At the rear of a self-driving vehicle something must hold the charging connections firmly behind an opening in a 3 mm plastic cover that leans inward by 1°. Heights are from the steel floor plate, widths from the centre. The dock's contact plate is centred 65 mm up, with two M4 screws at ±75 mm and a 20 mm boss for its cables behind; a hand-charging socket with a 22 mm thread sits 25 mm up and 70 mm to one side. The cover itself is screwed on at ±120 mm, 65 mm up, by M4 screws reached only from outside. Two M5 threads in the floor plate lie at ±110 mm, 24 mm inside the cover's outer line. Allow 100 N of push from the dock; 200 are needed a year.

One bend turns a flat sheet into both wall and foot, so this is a laser-cut and bent angle of S235, 264 mm wide and 107 mm high, with a 32 mm foot turned inward. The wall leans 1° and so lies flat against the cover.

The sheet is 4 mm thick because nobody can hold a nut behind it: M4 tapped straight in gets more than five turns. Stiffness follows. The dock's 100 N at 65 mm gives 6,500 / 704 mm³ = 9 MPa at the bend.

The contact plate's boss passes a 24 mm hole. The socket's 22.5 mm hole lies close to the bend and would be pulled out of round, so it is drilled after bending. The foot has two 5.5 mm holes for the M5 screws. Powder coating protects the panel.

The model, in CadQuery:

```python
"""Charging panel. Heights (z) are from the ground, and the floor plate's top lies at 33; x and y are from the vehicle's middle. It is drawn as if at the front, and turned half round to stand at the rear."""

import math
import cadquery as cq

CLEAR = {3: 3.4, 4: 4.5, 5: 5.5, 6: 6.6, 8: 9}
HALF_L = 440
SKIRT_Z = 25
COVER_T = 3
LEAN = 1
FLOOR_T = 8
BRACKET_SHEET = 4
FLOOR_Z = SKIRT_Z + FLOOR_T
PANEL_W = 264
PANEL_TOP = 140
PANEL_SCREWS = (120, 98)
PANEL_FOOT = 32
PANEL_FEET = [(x, 24 - HALF_L) for x in (-110, 110)]
CHARGER_SCREWS = 150
INLET_AT = (-70, 58)

COS, SIN = math.cos(math.radians(LEAN)), math.sin(math.radians(LEAN))


def lean_at(z):
    return (z - SKIRT_Z) * math.tan(math.radians(LEAN))


def on_front(x, z):
    """The place on the leaning front of a point at height z."""
    return x, (z - SKIRT_Z) / COS


# A sheet that leans with the cover, behind its face, and stands on a foot turned inward
front_y = COVER_T / COS - HALF_L
foot_top = FLOOR_Z + BRACKET_SHEET
foot_end = front_y + PANEL_FOOT
outer_bend = (front_y + lean_at(FLOOR_Z), FLOOR_Z)
inner_bend = (front_y + lean_at(foot_top) + BRACKET_SHEET / COS, foot_top)
top = (front_y + lean_at(PANEL_TOP), PANEL_TOP)

panel = (
    cq.Workplane("YZ")
    .polyline([
        (foot_end, FLOOR_Z),
        outer_bend,
        top,
        (top[0] + BRACKET_SHEET * COS, top[1] - BRACKET_SHEET * SIN),
        inner_bend,
        (foot_end, foot_top),
    ])
    .close()
    .extrude(PANEL_W / 2, both=True)
    .edges(cq.selectors.NearestToPointSelector((0, *outer_bend)))
    .fillet(2 * BRACKET_SHEET)
    .edges(cq.selectors.NearestToPointSelector((0, *inner_bend)))
    .fillet(BRACKET_SHEET)
)

# Fixing holes in the foot
panel = (
    panel.copyWorkplane(cq.Workplane("XY", origin=(0, 0, foot_top)))
    .pushPoints(PANEL_FEET)
    .hole(CLEAR[5])
)

# Screws, inlet and charger, square to the leaning front
front = cq.Workplane(
    cq.Plane(origin=(0, -HALF_L, SKIRT_Z), xDir=(1, 0, 0), normal=(0, -COS, SIN))
).workplane(offset=-COVER_T)
screws = [
    on_front(side * x, PANEL_SCREWS[1])
    for x in (PANEL_SCREWS[0], CHARGER_SCREWS / 2)
    for side in (1, -1)
]
panel = panel.copyWorkplane(front).pushPoints(screws).hole(4)
panel = panel.copyWorkplane(front).pushPoints([on_front(*INLET_AT)]).hole(22.5)
panel = panel.copyWorkplane(front).pushPoints([on_front(0, PANEL_SCREWS[1])]).hole(24)

result = panel
```
